Design the live pin of a 200 A plug, which a line worker pushes into a bushing's sprung contact for 12.7 mm. With the seat on the cable lug as datum, its metal ends at 135.5 mm. The lug is copper, 12.6 mm thick, tapped 3/8-16 UNC right through and countersunk to 9.8 mm; behind it there are 2.7 mm of free room. The joint is tightened with up to 13.6 N·m by a hook of 3.5 mm wire that reaches in through the plug's mouth, 130 mm from the seat. At the far end an insulating tip is held by its 6.35 mm core, which goes 17 mm in, and by a 2 mm cross pin 8.5 mm from the end. It must also carry 10 kA for ten cycles. The yearly number is 100,000.

Half-inch hard-drawn copper bar already has the contact's diameter, so the rod is turned from it and tinned to keep the contact faces clean.

The stud is 14.4 mm long and passes the lug by 1.8 mm, inside the free room. A plain pilot starts it straight, and a relief 7.5 mm across lets the thread run out, so the shoulder seats fully. Tightening pulls with about 7.1 kN, or 162 MPa on the relief's 44 mm², before twist; that calls for hard copper.

A 3.7 mm cross hole for the hook lies 109 mm from the shoulder, 21 mm inside the mouth. It leaves 80 mm² of copper, 2.5 A/mm² at 200 A, and ten cycles at 10 kA warm that section by about 13 K. Nearer the shoulder the rod has a 10.5 mm neck.

The end is bored 6.5 mm wide and 18 mm deep. That leaves a thin gap for glue round the core and 1 mm beyond it, and a 2 mm hole takes the pin.

The model, in FreeCAD:

```python
"""Probe rod."""

from math import cos, radians, sin, tan

import FreeCAD as App
import Part
from FreeCAD import Vector

IN = 25.4
THREAD_D = 3 / 8 * IN
ROD_D, ROD_L, ROD_CHAMFER = IN / 2, 135.5, 0.4
STUD_L, PILOT_D, PILOT_L = 14.4, 7.4, 1
RELIEF_D, RELIEF_L = 7.5, 1.5  # the thread runs out in it
RELIEF_FILLET = 0.4
EASE, EASE_L = 0.2, 1  # leads the shoulder through the plug's rubber, whose 12.1 mm hole grips the rod
WAIST_D, WAIST_Z0, WAIST_Z1, WAIST_RAMP = 10.5, 16, 35, 3
CENTRE_DEPTH = 2.5  # for the lathe's centre
WRENCH_HOLE, WRENCH_HOLE_Z = 3.7, 109
PIN_D = 2
PIN_Z = 127
CORE_BORE = 6.5
CORE_BORE_DEPTH = 18
DRILL_POINT = 0.3  # of the diameter, at 118 degrees


def polyline(*corners):
    """An open wire through the corners (x, z)."""
    return Part.makePolygon([Vector(x, 0, z) for x, z in corners])


r, thread, pilot, relief, bore = ROD_D / 2, THREAD_D / 2, PILOT_D / 2, RELIEF_D / 2, CORE_BORE / 2
start, floor = PILOT_L - STUD_L, ROD_L - CORE_BORE_DEPTH

stud = polyline((0, CENTRE_DEPTH - STUD_L), (CENTRE_DEPTH * tan(radians(30)), -STUD_L),
                (pilot - ROD_CHAMFER, -STUD_L), (pilot, ROD_CHAMFER - STUD_L), (pilot, start),
                (thread, start + thread - pilot), (thread, relief - thread - RELIEF_L), (relief, -RELIEF_L),
                (relief, -RELIEF_FILLET))
fillet = Part.Arc(Vector(relief, 0, -RELIEF_FILLET),
                  Vector(relief + RELIEF_FILLET * (1 - cos(radians(45))), 0,
                         RELIEF_FILLET * (sin(radians(45)) - 1)),
                  Vector(relief + RELIEF_FILLET, 0, 0)).toShape()
rod = polyline((relief + RELIEF_FILLET, 0), (r - EASE, 0), (r, EASE_L),
               (r, WAIST_Z0), (WAIST_D / 2, WAIST_Z0 + WAIST_RAMP), (WAIST_D / 2, WAIST_Z1 - WAIST_RAMP),
               (r, WAIST_Z1), (r, ROD_L - ROD_CHAMFER), (r - ROD_CHAMFER, ROD_L), (bore, ROD_L), (bore, floor),
               (0, floor - DRILL_POINT * CORE_BORE), (0, CENTRE_DEPTH - STUD_L))

profile = Part.Face(Part.Wire(stud.Edges + [fillet] + rod.Edges))
result = profile.revolve(Vector(0, 0, 0), Vector(0, 0, 1), 360)
for z, d in ((WRENCH_HOLE_Z, WRENCH_HOLE), (PIN_Z, PIN_D)):
    result = result.cut(Part.makeCylinder(d / 2, 2 * ROD_D, Vector(0, -ROD_D, z), Vector(0, 1, 0)))

Part.show(result)
```
